The right lower leg of a doll robot bends 110 degrees at the knee, pulled by a 0.3 mm line that gives up to 0.23 N m at stall, and is straightened by a spring of up to 5.1 N. From the knee's centre, the thigh's tongue, 9 in radius, lies 1.5 to 4.7 inboard on a 3 mm pin, and the line arrives 0.9 outboard; the thigh's front face, 3.5 forward, must stop the leg 2 degrees past straight. The spring, 4.5 mm thick, hooks on a 1.5 mm peg 3.1 inboard, 3.5 forward and 72 down, and runs up to the tongue's front; an 11 mm ankle ball sits 97 down, its 3 mm pin reaching 11 up through a 3 × 1 O-ring that must hold it by friction. Twenty are needed yearly.

The spring decides where the bone can go. Its coils lie inboard, so the upper shaft stands wholly outboard of the knee's centre, from 0.7 to 5.7 mm, and moves back toward the middle lower down.

At the top, a fork holds the thigh's tongue with 0.3 mm on each side. Its outboard half is the pulley, 9.8 in radius, and the line is knotted through a cross hole because both faces are covered. A lug above the pin meets the thigh's front and stops the leg.

If the foot is held at stall, the shaft below the fork sees about 178 N mm. At 5 × 7.4 mm that makes 4 MPa, which printed PA12 bears easily, and a calf rib adds stiffness.

The ankle has a shallow cup and a reamed 3 mm bore. A 4.5 mm seat squeezes the O-ring by a quarter, so the foot stays where it is turned.

The model, in FreeCAD:

```python
"""Right shin."""

import math
import FreeCAD as App
import Part
from FreeCAD import Vector

FITS = {"line": (0.68, 0.7), "pilot": (1.18, 1.2), "bond 1.5": (1.58, 1.6), "press 3": (2.95, 2.97), "run 3": (3.02, 3.03)}
LEAD_IN = 0.3
SMALL_PILOT = FITS["pilot"][0]
SMALL_HEAD = 3.4
SKIN_HOLE = 1.6  # fixing points of the soft skin
KNOT_HOLE, KNOT_POCKET = FITS["line"][0], 1.5
GROOVE_DEPTH = 0.8
GROOVE_MOUTH = 1.0
GROOVE_FLOOR = 0.6
KNOT_DEPTH = 2
PEG_L = 6
PEG_HOOK, PEG_GAP, PEG_BOSS_D = 0.7, 2.2, 3.8  # from the head to the hook, and from the hook to the boss
SHIN_L = 97
BALL_D = 11
BALL_PIN_FROM = 1
BALL_PIN_L = 10
O_RING_CORD = 1
O_RING_AT = 6.1
O_RING_SEAT_D = 4.5
STOP_ANGLE = -2  # at which elbows and knees meet their lugs
KNEE_LEVEL, KNEE_R = 0.9, 9.8
KNEE_KNOT_BORES = (-110, -170)
KNEE_PEG = (-3.1, -3.5, -72)
WAYS = {"x": Vector(1, 0, 0), "y": Vector(0, 1, 0), "z": Vector(0, 0, 1)}


def polar(radius, angle):
    return radius * math.cos(math.radians(angle)), radius * math.sin(math.radians(angle))


def both(half):
    return -half, half


def point_on(axis, at, level):
    u, v = at
    return {"x": Vector(level, u, v), "y": Vector(u, level, v), "z": Vector(u, v, level)}[axis]


def profile(axis, outline, level):
    """A face from corners (u, v) or (u, v, radius), across the axis at a level."""
    points = [point_on(axis, corner[:2], level) for corner in outline]
    corners = []
    for i, corner in enumerate(outline):
        point = points[i]
        radius = corner[2] if len(corner) > 2 else 0
        if not radius:
            corners.append((point,))
            continue
        back = (points[i - 1] - point).normalize()
        ahead = (points[(i + 1) % len(points)] - point).normalize()
        half = back.getAngle(ahead) / 2
        reach = radius / math.tan(half)
        middle = point + (back + ahead).normalize() * (radius / math.sin(half) - radius)
        corners.append((point + back * reach, middle, point + ahead * reach))
    edges = []
    for i, corner in enumerate(corners):
        if len(corner) == 3:
            edges.append(Part.Arc(*corner).toShape())
        edges.append(Part.LineSegment(corner[-1], corners[(i + 1) % len(corners)][0]).toShape())
    return Part.Face(Part.Wire(edges))


def plate(axis, outline, span, edge=0):
    """An outline of corners (u, v) or (u, v, radius), extruded over a span of the axis, with the edges of both faces rounded."""
    way = WAYS[axis]
    slab = profile(axis, outline, min(span)).extrude(way * abs(span[1] - span[0]))
    if edge:
        rims = [e for e in slab.Edges if abs((e.Vertexes[-1].Point - e.Vertexes[0].Point).dot(way)) < 1e-5]
        slab = slab.makeFillet(edge, rims)
    return slab


def block(x, y, z, radius=0, along="z", edge=0):
    """A block over three spans, with the edges along one axis rounded."""
    spans = {"x": x, "y": y, "z": z}
    u, v = (span for axis, span in spans.items() if axis != along)
    return plate(along, [(u[0], v[0], radius), (u[1], v[0], radius), (u[1], v[1], radius), (u[0], v[1], radius)], spans[along], edge)


def bar(start, end, diameter):
    """A cylinder from one point to another."""
    return Part.makeCylinder(diameter / 2, (end - start).Length, start, end - start)


def boss(axis, at, diameter, span, edge=0):
    """A cylinder, with the edge at the span's second end rounded."""
    end = point_on(axis, at, span[1])
    solid = bar(point_on(axis, at, span[0]), end, diameter)
    if edge:
        solid = solid.makeFillet(edge, [e for e in solid.Edges if (e.CenterOfMass - end).Length < 1e-4])
    return solid


def hole(axis, at, diameter, span):
    return boss(axis, at, diameter, span)


def seat(axis, at, fit, span):
    """A hole for a pin, a journal or a bearing, with a lead-in at the span's first end."""
    radius = FITS[fit][0] / 2
    start, end = point_on(axis, at, span[0]), point_on(axis, at, span[1])
    lead_in = Part.makeCone(radius + LEAD_IN, radius, LEAD_IN, start, end - start)
    return bar(start, end, 2 * radius).fuse(lead_in)


def knot_bore(level, radius, angles):
    """Where a drum's faces are covered, a line goes through a cross hole, and its knot lies in the pocket at the far end, open at the rim."""
    ends = [point_on("x", polar(radius - GROOVE_DEPTH, angle), level) for angle in angles]
    bores = [bar(*ends, KNOT_HOLE)]
    for near, far in (ends, ends[::-1]):
        out = (near - far).normalize()
        bores.append(bar(near - out * KNOT_DEPTH, near + out * (KNOT_DEPTH + GROOVE_DEPTH), KNOT_POCKET))
    return bores


def drum(level, radius, span):
    """A disc about the x axis with the groove for an axis's lines."""
    floor = radius - GROOVE_DEPTH
    mouth, bottom = GROOVE_MOUTH / 2, GROOVE_FLOOR / 2
    way = WAYS["x"]
    return boss("x", (0, 0), 2 * radius, (span[0], level - mouth)).multiFuse([
        Part.makeCone(radius, floor, mouth - bottom, Vector(level - mouth, 0, 0), way),
        boss("x", (0, 0), 2 * floor, (level - bottom, level + bottom)),
        Part.makeCone(floor, radius, mouth - bottom, Vector(level + bottom, 0, 0), way),
        boss("x", (0, 0), 2 * radius, (level + mouth, span[1])),
    ]).removeSplitter()


def peg_seat(axis, point, out, gap=PEG_GAP):
    """The boss and the hole for a spring's peg, whose head points along the axis (1) or against it (-1). The boss ends a gap short of the hook."""
    level, at = point["xyz".index(axis)], [value for name, value in zip("xyz", point) if name != axis]
    floor = level - out * (PEG_L - PEG_HOOK)
    return (boss(axis, at, PEG_BOSS_D, (level - out * gap, floor - out * 0.8)),
            hole(axis, at, FITS["bond 1.5"][0], (level, floor)))


def ball_seat(centre, way):
    """The cup for a wrist or ankle ball at a level, the bore for its pin, which points up or down, and the seat of the O-ring that brakes it."""
    floor = centre + way * (O_RING_AT + 0.6 * O_RING_CORD)
    return [
        Part.makeSphere(BALL_D / 2, Vector(0, 0, centre)),
        hole("z", (0, 0), O_RING_SEAT_D, (centre, floor)),
        hole("z", (0, 0), FITS["run 3"][0], (floor, centre + way * (BALL_PIN_FROM + BALL_PIN_L + 1))),
    ]


KNEE_SCREW_ANGLE, KNEE_SCREW_R = 165, 9  # pins down the tail of the knee's line


def make_left_shin():
    cuff = -SHIN_L + 4.8
    peg_boss, peg_hole = peg_seat("x", KNEE_PEG, -1)
    lug = -3.5 + 12.4 * math.tan(math.radians(STOP_ANGLE))  # meets the front of the thigh
    solids = [
        boss("x", (0, 0), 15, (3, 6.5), edge=1.5),
        boss("x", (0, 0), 14, (-5, -7), edge=0.8),
        plate("y", [(-6.9, 0), (-5, 0), (-5, -11), (2.9, -11), (2.9, 0), (6.4, 0), (6.4, -19, 5), (5.4, -27), (1, -27), (-6.9, -16, 3)], (-4.5, 5), edge=0.6),
        plate("y", [(0.7, -22), (5.7, -22), (5.3, -45, 60), (2.8, -85), (-1, -85), (-1, -76), (0.8, -48, 60)], both(3.7), edge=0.9),
        plate("x", [(0, -22), (5, -22), (6.5, -34, 20), (3.5, -62, 40), (3.5, -84), (0, -84)], (1.6, 3.4)),  # calf rib
        boss("z", (0, 0), 8, (-83, cuff), edge=0.5),
        boss("z", (0, 0), 9, (-85, -87), edge=0.5),
        block((0.5, 6.3), (-5.2, -2), (-41, -36.5), 1, "y"),  # fixing point of the skin
        peg_boss,
        plate("x", [(lug, 6), (-7.5, 5.5), (-6.3, 12.4, 1), (lug, 12.4)], (-1.2, 3)),
        plate("x", [(lug, 9.4), (-6.8, 9.4), (-6.3, 12.4, 1), (lug, 12.4)], (-4.2, -1.2)),
    ]
    part = drum(KNEE_LEVEL, KNEE_R, (-1.2, 3))
    for solid in solids:
        part = part.fuse(solid).removeSplitter()

    rim = [point_on("x", polar(radius, KNEE_SCREW_ANGLE), KNEE_LEVEL) for radius in (5, KNEE_SCREW_R, 11)]
    holes = [
        hole("y", (3.8, -38.8), SKIN_HOLE, (-5.2, -2)),
        peg_hole,
        bar(*rim[:2], SMALL_PILOT),
        bar(*rim[1:], SMALL_HEAD),
        *knot_bore(KNEE_LEVEL, KNEE_R, KNEE_KNOT_BORES),
        hole("x", (0, -12), 2, (6.4, 4)),
        seat("x", (0, 0), "press 3", (-7, -5)),
        seat("x", (0, 0), "press 3", (-1.2, 5.5)),
        hole("x", (0, 0), 2, (5.5, 6.5)),  # to drive the pin out
        *ball_seat(-SHIN_L, 1),
    ]
    for tool in holes:
        part = part.cut(tool)
    return part.removeSplitter()


left = make_left_shin()

result = left.mirror(Vector(0, 0, 0), Vector(1, 0, 0))
Part.show(result)
```
